A hollow-shaft encoder rides on the end of a motor shaft on its own bearings. Something must stop its body from turning while the body follows the shaft's small runout and end float. The datum is the shaft axis.

- Encoder: two M2.5 threads in 5.6 mm feet, at (0, 13) and (0, -13). Its 11 mm hub turns in the middle.
- Housing: two posts with M3 threads, at (21.5, 0) and (-21.5, 0).
- The gap between post faces and feet is free to choose, but every tenth adds to the motor's length.
- The body must be adjustable by 3° each way about the axis, then clamped.
- Round room, 51.6 mm across. An earth terminal, 6 mm across, sits at radius 21.5 mm, 30° round from one post.
- Up to 113 °C; 20,000 a year.

The plate must be stiff about the axis and soft in every other direction. Flat stainless 301 spring strip, 0.2 mm thick, does this in one stamping and adds almost no length.

A square of links only 0.8 mm wide joins the two encoder feet and the two housing ears at the middles of its sides. Sideways motion in x bends one pair of links, motion in y the other. Turning would have to stretch or compress the links along their length, so the body stays put. Four 3 mm braces tie the square's corners to a central ring, which keeps the square from folding. The ring's 13 mm bore clears the turning hub by 1 mm.

The ears have slots 3.3 mm wide with 2.4 mm between end centres. At radius 21.5 mm, 1.2 mm each way is 3.2° of adjustment. The ears reach to about 25.1 mm from the axis and so fit the round room. Inner corners are rounded to 0.5 mm against cracking.

The part in CadQuery (millimetres):

```python
"""Encoder spring. Stiff about the axis, soft along and across it, so that the encoder follows the shaft's runout; the slots in its ears trim the zero."""

import cadquery as cq

POST_R = 21.5
FOOT_D = 5.6
ENCODER_SCREW_R = 13
SPRING_T, SPRING_ID, SPRING_HUB_D, BRACE_W, LINK_AT, LINK_W, SPRING_R = 0.2, 13, 18, 3, 12, 0.8, 0.5
EAR_NECK, EAR_L, EAR_W, EAR_SLOT_W, EAR_SLOT_L = 5, 6.8, 9, 3.3, 2.4
SPRING_HOLES = [(0, ENCODER_SCREW_R), (0, -ENCODER_SCREW_R)]
SPRING_HOLE_D = 2.7
EARS = [(POST_R, 0), (-POST_R, 0)]


def plate(length, width):
    return cq.Workplane("XY").rect(length, width).extrude(SPRING_T)


def feet():
    return cq.Workplane("XY").pushPoints(SPRING_HOLES).circle(FOOT_D / 2).extrude(SPRING_T)


def encoder_spring_blank():
    ears = cq.Workplane("XY").pushPoints(EARS).rect(EAR_L, EAR_W).extrude(SPRING_T).edges("|Z").fillet(1.2)

    def is_corner(edge):
        x, y = abs(edge.Center().x), abs(edge.Center().y)
        return max(x, y) < LINK_AT + LINK_W or y < EAR_NECK / 2 + 0.1

    return (
        plate(2 * LINK_AT + LINK_W, 2 * LINK_AT + LINK_W)
        .union(feet())
        .union(plate(2 * POST_R, EAR_NECK))
        .union(ears)
        .edges("|Z")
        .filter(is_corner)
        .fillet(SPRING_R)
    )


def encoder_spring_windows():
    """They leave a hub with four braces, and a square of thin links between the braces' tips."""
    hub = (
        cq.Workplane("XY")
        .circle(SPRING_HUB_D / 2)
        .extrude(SPRING_T)
        .union(plate(4 * LINK_AT, BRACE_W))
        .union(plate(BRACE_W, 4 * LINK_AT))
        .rotate((0, 0, 0), (0, 0, 1), 45)
    )
    return (
        plate(2 * LINK_AT - LINK_W, 2 * LINK_AT - LINK_W)
        .cut(hub)
        .cut(feet())
        .edges("|Z")
        .fillet(SPRING_R)
    )


spring = (
    encoder_spring_blank()
    .cut(encoder_spring_windows())
    .faces(">Z")
    .workplane(origin=(0, 0, 0))
    .hole(SPRING_ID)
    .pushPoints(SPRING_HOLES)
    .hole(SPRING_HOLE_D)
    .pushPoints(EARS)
    .slot2D(EAR_SLOT_L + EAR_SLOT_W, EAR_SLOT_W, 90)
    .cutThruAll()
)

result = spring
```
